A track's drive wheel must not load the small motor that turns it. Design the bracket that carries the wheel's bearing outside the hull. One a year, indoors.

Distances run outward from the hull's outer face, in mm.

- Motor face: at −3, with a boss of 7 diameter, 2.5 long. Two M3 pan heads, 5.6 across and 2.4 high, sit on the hull, 8.5 from the axis in a level line.
- Hull hole: 10.4. Screw points from the axis, for 2.9 tapping screws: 19 forward, 6 down; 6 forward, 19 up.
- Bearing 6800 (10 × 19 × 5), its outer face at 33.5.
- A hub turns inside it. Its shank is 9.8 across, with a 6.4 neck inside 4.2. Its set screw, at 6.5, is tightened from the rear.
- The drive wheel surrounds the bracket from 21 outward, with a 25.6 bore.

The track loads the bearing with up to 40 N.

The bearing must line up with the motor shaft, so I centre the bracket on the motor's boss with a 7.1 mm bore and let its 9.6 mm spigot pass loosely through the hull. After printing, that bore and the bearing seat are cut in one chucking, so they share an axis.

The nose is 24 mm across, leaving 0.8 mm all round inside the wheel. The seat is 18.94 mm, which grips the 19 mm bearing. Behind it a 16 mm bore clears the hub.

From the nose the body widens to a 50 mm flange, 5 mm thick. The load acts 24.5 mm from the section at the set screw: 40 × 24.5 = 980 N mm on the 1,900 mm³ or so that the key's hole leaves, or 0.5 MPa. PETG is ample.

Pockets 2.7 mm deep clear the motor's screw heads. A 4.4 mm hole from the rear lets the key reach the set screw.

CAD program (build123d, mm):

```python
"""Right rear cheek, the bracket for the wheel's bearing.

z runs outward along the axle from the robot's centre line, so the hull's outer face is at z = 80; x points to the rear, y up.
"""

from build123d import *

UP = (0, 0, 1)
RIGHT = (1, 0, 0)
CUT = Mode.SUBTRACT
CLEAR = 3.3
PLAY = 0.3
LEAD_IN = 0.4
WALL = 3
SEAT_GRIP = 0.06
HULL_HALF = 80
HULL_INSIDE = HULL_HALF - WALL
TRACK_X = 113
WHEEL_WIDTH = 24
WHEEL_INNER = TRACK_X - WHEEL_WIDTH / 2
CHEEK_R = 27
HUB_BEARING = (10, 12.9, 19, 5)
CHEEK_SCREWS = [(-19, -6), (-6, 19)]  # from the sprocket's axis
REAR_CHEEK_BORE = 16
CHEEK_START, CHEEK_FLANGE, CHEEK_SPIGOT, CHEEK_FLOOR, CHEEK_NOSE, CHEEK_NOSE_R = HULL_INSIDE + 0.4, HULL_HALF + 5, 9.6, 83.7, 113.5, 12  # the nose brings the bearing under the track
HUB_SET_SCREW = 86.5
MOTOR_HOLES = 17
MOTOR_BOSS = 7
BOSS_FIT = MOTOR_BOSS + 0.1  # the rear cheek is centred on the motor's boss


def seat(x, y, z, out, along=None):
    """A frame on a face: z points out of it, as a screw's head does."""
    return Location(Plane((x, y, z), x_dir=along or ((0, 1, 0) if out[0] else (1, 0, 0)), z_dir=out))


def on(frame, seats):
    return [frame * s for s in seats]


def sunk(seats, depth, turned=False):
    return [s * Pos(0, 0, -depth) * Rot(180 * turned, 0, 0) for s in seats]


SEATS_MOTOR = [Pos(s * MOTOR_HOLES / 2, 0, 0) for s in (1, -1)]


def boss(seats, d, depth, start=0, mode=Mode.ADD):
    """A cylinder under each seat, from start to depth."""
    with Locations(*sunk(seats, (start + depth) / 2)):
        Cylinder(d / 2, depth - start, mode=mode)


def bore(seats, d, depth, start=0):
    boss(seats, d, depth, start, CUT)


def countersink(seats, d, wide):
    """A 90 degree cone from the diameter wide at each seat down to d."""
    with Locations(*sunk(seats, (wide - d) / 4)):
        Cone(d / 2, wide / 2, (wide - d) / 2, mode=CUT)


def socket_hole(seats, d, depth):
    """A hole with a lead-in."""
    bore(seats, d, depth)
    countersink(seats, d, d + 2 * LEAD_IN)


def outline(plane, points, radius=0):
    with BuildSketch(plane) as sketch:
        area = sum(a[0] * b[1] - a[1] * b[0] for a, b in zip(points, [*points[1:], points[0]]))
        Polygon(*(points if area > 0 else points[::-1]), align=None)
        if radius:
            fillet(sketch.vertices(), radius)
    return sketch.sketch


spigot, end = CHEEK_SPIGOT / 2, CHEEK_START
with BuildPart() as part:
    revolve(outline(Plane.XZ, [
        (BOSS_FIT / 2 + PLAY, end), (spigot, end), (spigot, HULL_HALF), (CHEEK_R - 2, HULL_HALF), (CHEEK_R - 2, CHEEK_FLANGE), (15, CHEEK_FLANGE), (CHEEK_NOSE_R, WHEEL_INNER - 1),
        (CHEEK_NOSE_R, CHEEK_NOSE), (REAR_CHEEK_BORE / 2, CHEEK_NOSE), (REAR_CHEEK_BORE / 2, CHEEK_FLOOR), (BOSS_FIT / 2, CHEEK_FLOOR), (BOSS_FIT / 2, end + PLAY)]), Axis.Z)
    socket_hole([Pos(0, 0, CHEEK_NOSE)], HUB_BEARING[2] - SEAT_GRIP, HUB_BEARING[3])
    bore([seat(*at, CHEEK_FLANGE, UP) for at in CHEEK_SCREWS], CLEAR + PLAY, CHEEK_FLANGE - HULL_HALF)
    bore(on(Pos(0, 0, HULL_HALF), SEATS_MOTOR), 6.4, 0, -2.7)  # over the heads of the motor's screws
    bore([seat(CHEEK_R, 0, HUB_SET_SCREW, RIGHT)], 4.4, CHEEK_R)  # the key's way to the hub's set screw

result = part.part
```
